Please design the housing for the bevel gears in the middle of a rover's axle. The datum is the axle's centre: x along the axle, y toward the propeller shaft, z up.

The crown wheel is 27.2 mm in diameter, turns about x and goes in from the side. An axle tube closes each side at x = ±12.5, with a 28.46 mm spigot 1.5 long and M2.5 screws at y ±12.2, z ±12.7.

The pinion lies on y. It arrives with a 13 x 4 mm bearing pressed on next to its teeth, which must sit at y 14.5 to 18.5. A second bearing, 10 mm with an 11.6 mm flange, goes on from outside; its flange's outer face is at 24.5, where the shaft's cup begins. Allow 0.1 mm of end play.

A bracket passes overhead at z = 16.2. Tooth force reaches 360 N in a blow. Sand must stay out. Four a year.

The pinion's larger bearing sits beside its teeth, so the pinion cannot come in from the propeller shaft's end. I open a 14 mm port in the opposite wall. Pinion and bearing pass through it, and so do the tools: both seats, 13 and 10 mm, are bored in line from that side. A plate on two M2.5 screws shuts the port.

The body is milled from 6061. It is 25 mm wide, 31 deep without its snout, and 32 high, which fits under the bracket. Four set-ups are acceptable for four pieces a year. A 28.5 mm bore runs right through for the crown wheel and centres both tubes on their spigots. It leaves 1.25 mm of wall at the thinnest, but the corners stay solid for the tube screws, tapped 6 mm deep.

A round snout of 17 mm carries the outer bearing. It ends at y = 23.6, which is 0.1 mm short of the bearing's flange and gives the end play.

The model, in CadQuery:

```python
"""Gear case."""

from math import radians, tan
import cadquery as cq

PITCH = {2: 0.4, 2.5: 0.45, 3: 0.5, 4: 0.7}
LEAD = 0.3  # chamfer of shaft ends, bores and seats
END_PLAY = 0.1
BEARING_W = 4
SMALL_BEARING = (5, 6.8, 8.2, 10)  # MF105: bore, inner ring, outer ring's bore, outside
BEARING_FLANGE = 0.8
PINION_BEARING = (5, 7.6, 10.4, 13)  # 695
SMALL_SEAT, PINION_SEAT_D = (bearing[3] for bearing in (SMALL_BEARING, PINION_BEARING))
CASE_X, CASE_Y, CASE_Z, CASE_ROUND, CASE_BORE = 12.5, 15.5, 16, 3, 28.5
CASE_SCREW_Y, CASE_SCREW_Z = 12.2, 12.7
SNOUT_D, PINION_SEAT, PINION_END, PORT_D = 17, 14.5, 24.5, 14
COVER_SCREW_Z = 12


def tapped(body, d, depth):
    """Blind tapped holes at the workplane's points, with the tap drill two pitches deeper."""
    return body.cboreHole(d - PITCH[d], d, depth, depth + 2 * PITCH[d])


SNOUT_END = PINION_END - BEARING_FLANGE - END_PLAY
PORT_END = PINION_SEAT - 0.1

case = cq.Workplane("XY").box(2 * CASE_X, 2 * CASE_Y, 2 * CASE_Z).edges("|X").fillet(CASE_ROUND)
snout = cq.Workplane("XZ", origin=(0, SNOUT_END, 0)).circle(SNOUT_D / 2).extrude(SNOUT_END - CASE_Y)

# the bore across the case, with a lead-in at each end
bore = (
    cq.Workplane("XY")
    .polyline([
        (-CASE_X, 0),
        (-CASE_X, CASE_BORE / 2 + LEAD),
        (-CASE_X + LEAD, CASE_BORE / 2),
        (CASE_X - LEAD, CASE_BORE / 2),
        (CASE_X, CASE_BORE / 2 + LEAD),
        (CASE_X, 0),
    ])
    .close()
    .revolve(360, (0, 0, 0), (1, 0, 0))
)

# port, pinion's seat and small bearing's seat
seats = (
    cq.Workplane("XY")
    .polyline([
        (0, -CASE_Y),
        (PORT_D / 2 + LEAD, -CASE_Y),
        (PORT_D / 2, -CASE_Y + LEAD),
        (PORT_D / 2, PORT_END),
        (PINION_SEAT_D / 2, PORT_END + (PORT_D - PINION_SEAT_D) / 2 / tan(radians(59))),  # the port's point leads into the pinion's seat
        (PINION_SEAT_D / 2, PINION_SEAT + BEARING_W),
        (SMALL_SEAT / 2, PINION_SEAT + BEARING_W),
        (SMALL_SEAT / 2, SNOUT_END - LEAD),
        (SMALL_SEAT / 2 + LEAD, SNOUT_END),
        (0, SNOUT_END),
    ])
    .close()
    .revolve(360, (0, 0, 0), (0, 1, 0))
)

case = case.union(snout).cut(bore).cut(seats)

# case screws, on both sides
for side in (1, -1):
    face = cq.Workplane(cq.Plane((side * CASE_X, 0, 0), (0, 1, 0), (side, 0, 0)))
    case = tapped(case.copyWorkplane(face).rarray(2 * CASE_SCREW_Y, 2 * CASE_SCREW_Z, 2, 2), 2.5, 6)

# cover screws
face = cq.Workplane("XZ", origin=(0, -CASE_Y, 0))
case = tapped(case.copyWorkplane(face).pushPoints([(0, COVER_SCREW_Z), (0, -COVER_SCREW_Z)]), 2.5, 4)

result = case
```
